- Guides a 4 mm cable along the frame of a drone's drop rack, so that it can't sag into the hooks or chafe.
- The cable's fitted plug, 8 x 8.5 mm in section with corners rounded to 1.5 mm, and 30.5 mm long with its nose, must pass through. In one ring of each rack it must pass beside another 4 mm cable that already lies there.
- Sits on a flat aluminium face with one M2.5 thread, at least 5 mm deep. The thread is the datum. Of the twelve faces in a rack, eight have four pockets, 14 x 11 mm, round the thread; between them stand a 6 mm web in the long direction and a 4 mm web across it. The other four have a 0.6 mm seam, 11 mm from the thread on the 30 mm side.
- Free face round it: 30 mm to one side, 8 mm to the other, and 11 mm each way across. Height is free. The cable runs across the long direction.
- Load: the cable's own weight, with rotor vibration.
- Outdoors, rain, -20 to +50 °C.
- 2,400 a year.

The plug sets the bore, together with the cable that it must pass in one of the rings. Alone, its section is at most 11.7 mm across the corners; with an 8.5 mm side laid against that cable, the two need 12.8 mm. So the ring is 13.4 mm inside, with a 1.6 mm wall.

At 2,400 a year the outline pays for its own profile. Foot, neck and ring come out of one 6063-T6 extrusion, and each piece is a 16 mm slice, about 38 m of profile a year before saw cuts. Milling then narrows the ring to 12 mm above its foot and breaks both mouths by 0.5 mm, so that no edge cuts the jacket.

The foot is 32 x 16 x 4 mm. Its screw stands 16 mm to the side of the ring's axis, which leaves the driver a straight way past the ring. A counterbore 2.6 mm deep sinks the head, so that a cable can't catch on it, and leaves 1.4 mm under it. The profile also has a small lug on the ring.

The model, in CadQuery:

```python
"""Cable ring. Its origin is in the middle of the foot's underside; the thread's axis is at x = 11."""

import cadquery as cq

CLEAR = {2: 2.4, 2.5: 2.9, 3: 3.4, 4: 4.5}  # ISO 273 medium
CAP_SEAT = {2.5: (5, 2.6), 3: (6, 3.1)}  # counterbores for ISO 4762 heads
RING_PLATE = (32, 16, 4)
RING_AT, RING_D, RING_BORE, RING_L, RING_NECK, RING_EDGE = (-5, 12.3), 16.6, 13.4, 12, 7, 0.5
RING_LUG, RING_LUG_ANGLE, RING_SCREW_X = (3, 3), 140, 11

plate = cq.Workplane("XY").box(*RING_PLATE, centered=(True, True, False)).edges("|Y").fillet(0.5)
neck = cq.Workplane("XY", origin=(RING_AT[0], 0, RING_PLATE[2])).box(RING_NECK, RING_L, RING_PLATE[2])

ring_plane = cq.Plane(origin=(RING_AT[0], 0, RING_AT[1]), xDir=(1, 0, 0), normal=(0, -1, 0))
barrel = cq.Workplane(ring_plane).circle(RING_D / 2).extrude(RING_L / 2, both=True)
lug = (
    cq.Workplane(ring_plane)
    .transformed(rotate=(0, 0, RING_LUG_ANGLE))
    .box(RING_D / 2 + RING_LUG[0], RING_LUG[1], RING_L, centered=(False, True, True))
    .edges("|Y")
    .fillet(0.8)
)
bore = cq.Workplane(ring_plane).circle(RING_BORE / 2).extrude(RING_L, both=True)

ring = (
    plate.union(neck)
    .union(barrel)
    .union(lug)
    .cut(bore)
    .edges("%CIRCLE")
    .filter(lambda e: abs(e.radius() - RING_BORE / 2) < 1e-4)
    .chamfer(RING_EDGE)
)

result = (
    ring.copyWorkplane(cq.Workplane("XY", origin=(0, 0, RING_PLATE[2])))
    .pushPoints([(RING_SCREW_X, 0)])
    .cboreHole(CLEAR[2.5], *CAP_SEAT[2.5])
)
```
